Please design the basket of a toy lift, without its rim. It carries a 20 g figure on a base 20 mm across and should look like a work platform with openings in its sides. Datum: the tilt axis behind it; x rearward, y across, z up.

A bracket bears on its rear wall at x −15.5. It brings two hooks, 5 mm high and 1.05 thick, at z −10, with outer faces at y ±8.05. Their barbs point outward and catch 5.5 mm in. A lip of the bracket lies over the rear wall at z −6.

The rim drops on from above. Inside, its skirt measures 37.9 × 62.4 mm about x −33.75 and hangs to z −3.5. It seats at z 1.5, at y ±26.5 over the front and rear walls. Three pads inside the skirt, at y ±26.5 behind and y −26.5 in front, come in to x −15.3 and −52.2. In front a latch hangs from the rim to z −16, between y −6 and 6 and from x −52.9 forward. Four ledges, from y ±30.6 outward, with their tops at z −1.2, lie at x −48 and −19.5; the basket has to hold the rim there.

If a child holds the basket, the mechanism pushes with 25 N at its middle. 50,000 a year.

The rim's skirt sets the outside: 36.5 × 61 mm at the widest, not counting the ribs on the front below the skirt, which leaves 0.7 mm a side, and 0.2 mm at the pads. That widest line lies at z −3.5, where the skirt ends. The walls draw in from there both up and down, so the mould can part at it.

The piece is ABS, injection moulded, with walls and floor of 1.4 mm. The step under the floor stands only 0.4 mm in from the widest outline, which makes the joint between them 1.4 mm thick too. 25 N on the middle of the floor can bend it to 6 × 0.167 × 25 / 1.4² = 13 MPa, and ABS yields at about 40 MPa. A step 1.1 mm in would leave a neck of only 0.73 mm there, and 47 MPa. The step's corners are rounded to 2.2 mm; at 1.5 mm they would jut 0.26 mm past the walls and catch in the mould. Inside there are about 33 × 58 mm between the walls. Two windows in each side and three in the front begin at z −28.5 and run out at the top, where the rim closes them. Slides form them together with the barbs.

Those barbs stand 0.6 mm proud on the four corner pillars and catch above the rim's ledges with 0.2 mm of play.

At the rear the wall ends at z −6 over a width of 48 mm, which makes room for the bracket's lip. Two slots take its hooks, and a rib inside each gives the barb its edge, 5.3 mm in. Four small feet stand under the floor.

The part in CadQuery (millimetres):

```python
"""Basket."""

import math
import cadquery as cq

WALL = 1.4
THIN = 1.1  # rims, ribs and small shells
DRAFT = 1.0
FIT_DRAFT = 0.6  # walls, windows and ribs
RELIEF = 0.4  # how far the slots run past the wall, the barbs begin below the top, and the floor's step stands in
LEAD = 0.3  # lead-in chamfers
PLAY = 0.2  # beside the bracket and its hooks, and under a barb
SNAP_LEN = 5.5
SNAP_W = 5.0
SNAP_T = 1.05
BARB = 0.5
SNAP_GAP = 0.1
UPPER_Y = 10.0
BASKET_X, BASKET_Y, BASKET_Z = (-52.0, -15.5), 30.5, (-39.0, 1.5)
WINDOW_SILL, REAR_SILL, REAR_OPENING = -28.5, -6.0, 48.0
SIDE_WINDOWS, FRONT_WINDOWS = [(-8, 9), (8, 9)], [(-18.5, 12), (0, 7), (18.5, 12)]  # middle, width
GATE_RIBS, GATE_RIB = (-8.5, 8.5, 27.5), (1.2, 2.8)  # proud, wide
CORNER_IN, BASKET_FOOT = 3.2, (3.2, 1.2)  # across, high
RIM_Z = (-3.5, 6.5)
RIM_SNAP_Z = -1.0
RIM_BARB = 0.6
RIM_SNAP_X, RIM_SNAP_W = 14.2, 2.6  # from the middle, on the corner pillars
BRACKET_Y = UPPER_Y - WALL - PLAY
BRACKET_SNAP_Z = -10.0


def slope(depth, angle=DRAFT):
    return depth * math.tan(math.radians(angle))


def facing(origin, along, barb):
    """The place of a snap hook: z runs along it from its root, y points the way of its barb."""
    return cq.Location(cq.Plane(origin, xDir=cq.Vector(barb).cross(cq.Vector(along)), normal=along))


def taper(sections):
    """A solid through rectangles of (half width, from y, to y, z)."""
    wires = [cq.Wire.makePolygon([(-x, a, z), (x, a, z), (x, b, z), (-x, b, z)], close=True) for x, a, b, z in sections]
    return cq.Solid.makeLoft(wires, True)


def hook_slot(depth, width=SNAP_W):
    """A slot with a lead-in, in which the hook has room to spring back."""
    rings = [(LEAD, 0), (0, LEAD), (slope(depth - LEAD, FIT_DRAFT), depth)]
    return taper([(width / 2 + SNAP_GAP + grow, -SNAP_T - BARB - PLAY - grow, SNAP_GAP + grow, z) for grow, z in rings])


def block(z, height, inset, radius, angle=FIT_DRAFT):
    """A rounded block that stands in from the basket's bounds at z and narrows from there."""
    outline = (
        cq.Sketch()
        .rect(BASKET_X[1] - BASKET_X[0] - 2 * inset, 2 * (BASKET_Y - inset))
        .vertices()
        .fillet(radius)
    )
    return cq.Workplane("XY", origin=(BASKET_MID, 0, z)).placeSketch(outline).extrude(height, taper=angle)


def patches(z, height, lines, angle=FIT_DRAFT):
    """Rectangles (x, y, length, width) at z, extruded; they narrow from there."""
    sketch = cq.Workplane("XY", origin=(0, 0, z))
    for x, y, length, width in lines:
        sketch = sketch.moveTo(x, y).rect(length, width)
    return sketch.extrude(height, taper=angle)


BASKET_MID, BASKET_FLOOR = sum(BASKET_X) / 2, BASKET_Z[0] + WALL - THIN
CORNERS = [(x, way * (BASKET_Y - CORNER_IN)) for x in (BASKET_X[0] + CORNER_IN, BASKET_X[1] - CORNER_IN) for way in (-1, 1)]
RIM_SNAPS = [BASKET_MID + way * RIM_SNAP_X for way in (-1, 1)]
BRACKET_X = BASKET_X[1]
BRACKET_HOOK_Y = BRACKET_Y - WALL + SNAP_T
BRACKET_HOOKS = [facing((BRACKET_X, way * BRACKET_HOOK_Y, BRACKET_SNAP_Z), (-1, 0, 0), (0, way, 0)) for way in (-1, 1)]


def basket_form():
    """The basket as one solid; it is widest where the rim begins."""
    lower, upper = (block(RIM_Z[0], end - RIM_Z[0], 0, 2.6) for end in BASKET_Z)
    return lower.union(upper)


def basket_room():
    inset = WALL - slope(BASKET_Z[1] - RIM_Z[0], FIT_DRAFT)
    return block(BASKET_Z[1], BASKET_FLOOR - BASKET_Z[1], inset, 1.2)


bottom, top = BASKET_Z
part = (
    basket_form()
    .union(patches(RIM_Z[0], bottom - RIM_Z[0], [(BASKET_X[0], y, 2 * GATE_RIB[0], GATE_RIB[1]) for y in GATE_RIBS]))
    .cut(basket_room())
)

# windows, widest at the top
grow = 2 * slope(top - WINDOW_SILL, FIT_DRAFT)
windows = [(BASKET_MID + x, way * BASKET_Y, width + grow, 6 + grow) for x, width in SIDE_WINDOWS for way in (-1, 1)]
windows += [(BASKET_X[0], y, 6 + grow, width + grow) for y, width in FRONT_WINDOWS]
part = part.cut(patches(top, WINDOW_SILL - top, windows))
grow = 2 * slope(top - REAR_SILL)
part = part.cut(patches(top, REAR_SILL - top, [(BASKET_X[1], 0, 6 + grow, REAR_OPENING + grow)], DRAFT))

# the floor's step, so wide that the joint with the walls is as thick as they are
part = part.union(block(bottom, -THIN, RELIEF, 2.2, DRAFT))
feet = (
    cq.Workplane("XY", origin=(0, 0, bottom - THIN))
    .pushPoints(CORNERS)
    .circle(BASKET_FOOT[0] / 2)
    .extrude(-BASKET_FOOT[1], taper=math.degrees(math.atan2(LEAD, BASKET_FOOT[1])))
)
part = part.union(feet)

# ribs that the bracket's hooks catch behind
grow = 2 * slope(REAR_SILL - BASKET_FLOOR, FIT_DRAFT)
rib_x = (BRACKET_X - SNAP_LEN + PLAY, BRACKET_X - THIN)
ribs = [
    (sum(rib_x) / 2, way * (BRACKET_HOOK_Y + PLAY + THIN / 2), rib_x[1] - rib_x[0] + grow, THIN + grow)
    for way in (-1, 1)
]
part = part.union(patches(BASKET_FLOOR, REAR_SILL - BASKET_FLOOR, ribs))
for place in BRACKET_HOOKS:
    part = part.cut(hook_slot(WALL + RELIEF).moved(place))

# barbs for the rim on the four corner pillars
barb = [(-THIN, RIM_SNAP_Z), (RIM_BARB, RIM_SNAP_Z), (RIM_BARB, RIM_SNAP_Z + LEAD), (-PLAY, top - RELIEF), (-THIN, top - RELIEF)]
for x in RIM_SNAPS:
    for way in (-1, 1):
        part = part.union(
            cq.Workplane("YZ", origin=(x, 0, 0))
            .polyline([(way * (BASKET_Y + y), z) for y, z in barb])
            .close()
            .extrude(RIM_SNAP_W / 2, both=True)
        )

result = part
```
